Coolant spray must not enter a servo motor where its power cable goes in under a small plastic hood. Datum: centre of the hood's foot on the housing face, x along the cable's way out.

- Hood: 12.8 × 12 mm outside with 1 mm walls. When screwed down it leaves 1 mm under its rim. Its roof is 5.6 mm inside above the face.
- Screws with 1.6 mm threads at x −0.9, y ±3.8 mm, tapped through the housing wall and closed from inside by the resin; hood feet stand from there outward.
- Cable: 3.2 mm, axis 3.2 mm above the face, leaving at x 6.4 mm through a gap in the hood's end that is 4.9 mm wide at the top.
- Housing slot at x −2.8 mm: 3 mm along x, 6 mm across. Four 1 mm cores pass it side by side.
- Liquid resin is later cast inside the housing and must not run out.
- The cable gets tugged. Oil and coolant, 80 °C.

Quantity: 100,000 a year.

Three leaks sit close together: under the hood, round the cable and through the slot. One nitrile moulding closes the first two and, with a bead of paste round the cores, the third, with no joints between seals. Nitrile stands oil at 80 °C.

The gasket is 1.3 mm thick and pressed to 1 mm, 23%. It is notched round the screws and feet, so the sealing line passes inside them. Between slot and screw that line is only about 0.5 mm wide, the weak spot of the layout.

A grommet 3.65 mm long rises from the gasket. Its 2.9 mm bore grips the 3.2 mm cable, and it is 0.3 mm wider and taller than the gap it fills. Behind the hood's wall it widens to 0.7 mm beyond the gap on each side, so a tug, passed on by the cable bonded into it, bears on the hood.

Below, a bush 2 mm deep fills the slot. Its 4 × 1 mm opening fits the four cores in a row, but alone it would not hold back the resin: between the round cores six gaps of about 0.1 mm² each would stay open into the hood. So in the gasket above, the opening widens to a well of 4.8 × 1.8 mm, 1.3 mm deep. Before the hood goes on and the resin is cast, a bead of epoxy paste, about 6 mm³, fills the well round the cores, and sets. The well keeps the paste from under the hood's screw columns, where it would hold the hood off the gasket.

CAD program (CadQuery, mm):

```python
"""Power seal."""

from math import radians, tan
import cadquery as cq

LEAD_SLOT_W, LEAD_SLOT_L, LEAD_SLOT_AT = 6, 3, 47.6
HOOD_H, HOOD_WALL, HOOD_DRAFT, HOOD_CORNER_R = 6.6, 1, 1.5, 0.7
NOTCH_REACH = 4
FOOT_R = 1
GASKET_T, GASKET_SQUEEZE, GASKET_INSET = 1, 0.3, 0.15
BUSH_L, BUSH_WALL, WELL_WALL = 2, 1, 0.6  # it fills the lead slot round the four cores; paste in the well closes the gaps between them against the resin
CABLE_H, GROMMET_WALL, GROMMET_R, GROMMET_HEAD = 3.2, 0.85, 1.4, 0.7
POWER_CABLE_D = 3.2
CABLE_SQUEEZE = 0.3
POWER_HOOD_AT, POWER_HOOD_L, POWER_HOOD_W = 44.8, 12.8, 12
POWER_SCREWS = [(-0.9, 3.8), (-0.9, -3.8)]
POWER_GROMMET_L = 3.8


def exit_plane(inset=0):
    """The face of a hood that its cable leaves by, looking outward."""
    return cq.Workplane("YZ", origin=(POWER_HOOD_L / 2 - inset, 0, 0))


def grommet(inset=0, squeeze=0, wider=0):
    half, top = POWER_CABLE_D / 2 + GROMMET_WALL + squeeze / 2 + wider, HOOD_H - HOOD_WALL + squeeze
    lean = top * tan(radians(HOOD_DRAFT))
    return (
        exit_plane(inset)
        .polyline([(-half - lean, 0), (half + lean, 0), (half, top), (-half, top)])
        .close()
        .extrude(inset - POWER_GROMMET_L)
        .edges("|X and >Z")
        .fillet(GROMMET_R)
    )


def lead_way(inset):
    """The motor's slot for the leads."""
    return (
        cq.Workplane("XY")
        .center(POWER_HOOD_AT - LEAD_SLOT_AT, 0)
        .slot2D(LEAD_SLOT_W - 2 * inset, LEAD_SLOT_L - 2 * inset, 90)
    )


# Round each screw, and from there out through the side
notches = (
    cq.Workplane("XY")
    .pushPoints([(x, y + NOTCH_REACH / 2 * y / abs(y)) for x, y in POWER_SCREWS])
    .rect(2 * FOOT_R, 2 * FOOT_R + NOTCH_REACH)
    .extrude(HOOD_H)
    .edges("|Z")
    .fillet(FOOT_R - 0.05)
)

# The room in the hood
room = (
    cq.Workplane("XY", origin=(0, 0, GASKET_T))
    .rect(POWER_HOOD_L - 2 * HOOD_WALL, POWER_HOOD_W - 2 * HOOD_WALL)
    .extrude(HOOD_H - GASKET_T - HOOD_WALL, taper=HOOD_DRAFT)
)

# it bears behind the hood's wall, and takes the pull of the cable, which is bonded into the grommet
head = grommet(wider=GROMMET_HEAD).intersect(room)

bore = (
    exit_plane()
    .center(0, CABLE_H)
    .circle((POWER_CABLE_D - CABLE_SQUEEZE) / 2)
    .extrude(-POWER_GROMMET_L)
)

seal = (
    cq.Workplane("XY")
    .rect(POWER_HOOD_L - 2 * GASKET_INSET, POWER_HOOD_W - 2 * GASKET_INSET)
    .extrude(GASKET_T + GASKET_SQUEEZE)
    .edges("|Z")
    .fillet(HOOD_CORNER_R)
    .cut(notches)
    .union(grommet(GASKET_INSET, squeeze=GASKET_SQUEEZE))
    .union(head)
    .cut(bore)
    .union(lead_way(0).extrude(-BUSH_L))
    .cut(lead_way(WELL_WALL).extrude(HOOD_H))  # through the gasket only, for the paste
    .cut(lead_way(BUSH_WALL).extrude(HOOD_H, both=True))
)

result = seal
```
